- Brings gas to the underside of the stirrer in a single-use 100 ml culture vessel, up to 200 ml/min.
- Datum: the stirrer's axis; z = 0 on top of the lid's gas port, z up.
- Port: 19 from the axis, bore 3.05, from z = 0 to -5. A gas filter's stem fills its upper 2.5.
- Turbine: 20 across, from z = -96 to -100, on a 3 mm shaft.
- Magnet capsule under it: 20 across, top at z = -108. Both spin at up to 2,400 rpm.
- Vessel wall: 23 from the axis at that depth.
- Goes into the lid from below, before the lid is closed.
- Touches the culture; gamma sterilised, then thrown away with the vessel.
- 480 a year go out with new stations.

Gas is best released where the blades catch it, and the only way there is the 8 mm between turbine and magnet. A thin tube with one bend does it: down beside the turbine, then in underneath.

I take stainless 316 tube, 3 x 0.5, because it lies in the culture; it is cut and bent, with no tool beyond the bender. Its 2 mm bore carries 200 ml/min at about 1 m/s.

The foot lies at z = -105, 3.5 below the blades and 1.5 above the capsule. It reaches 13 mm inward and so ends 6 mm from the axis, under the blades and 4.5 clear of the shaft. The bend has a radius of 7 on the tube's centre line, which leaves 6 mm of straight end. The upright part passes the turbine with 7.5 to spare.

At the top the tube stops at z = -2.5, halfway up the port, where it is bonded; the filter's stem takes the rest.

CAD program (FreeCAD, mm):

```python
"""Sparger. From its upper end; the foot points along x, under the turbine."""

import FreeCAD as App
import Part
from FreeCAD import Vector

VESSEL_Z = 190
VESSEL_H = 104
LID_H = 10
LID_WALL = 2
GASKET_T = 3
LID_Z = VESSEL_Z + VESSEL_H + GASKET_T
LID_TOP = LID_Z + LID_H
PORT_H = 3
SPARGER_D = 3
SPARGER_Z = 205
SPARGER_TOP = LID_TOP + (PORT_H - LID_WALL) / 2
SPARGER_DROP, SPARGER_BEND, SPARGER_REACH = SPARGER_TOP - SPARGER_Z, 7, 13


def disc(radius):
    return Part.Face(Part.Wire(Part.makeCircle(radius)))


ring = disc(SPARGER_D / 2).cut(disc(SPARGER_D / 2 - 0.5)).Faces[0]

straight = SPARGER_DROP - SPARGER_BEND
centre = Vector(SPARGER_BEND, 0, -straight)
axis = Vector(0, -1, 0)
bend_start = ring.translated(Vector(0, 0, -straight))
bend_end = bend_start.rotated(centre, axis, 90)

drop = ring.extrude(Vector(0, 0, -straight))
bend = bend_start.revolve(centre, axis, 90)
foot = bend_end.extrude(Vector(SPARGER_REACH - SPARGER_BEND, 0, 0))

sparger = drop.multiFuse([bend, foot]).removeSplitter()

result = sparger
Part.show(result)
```
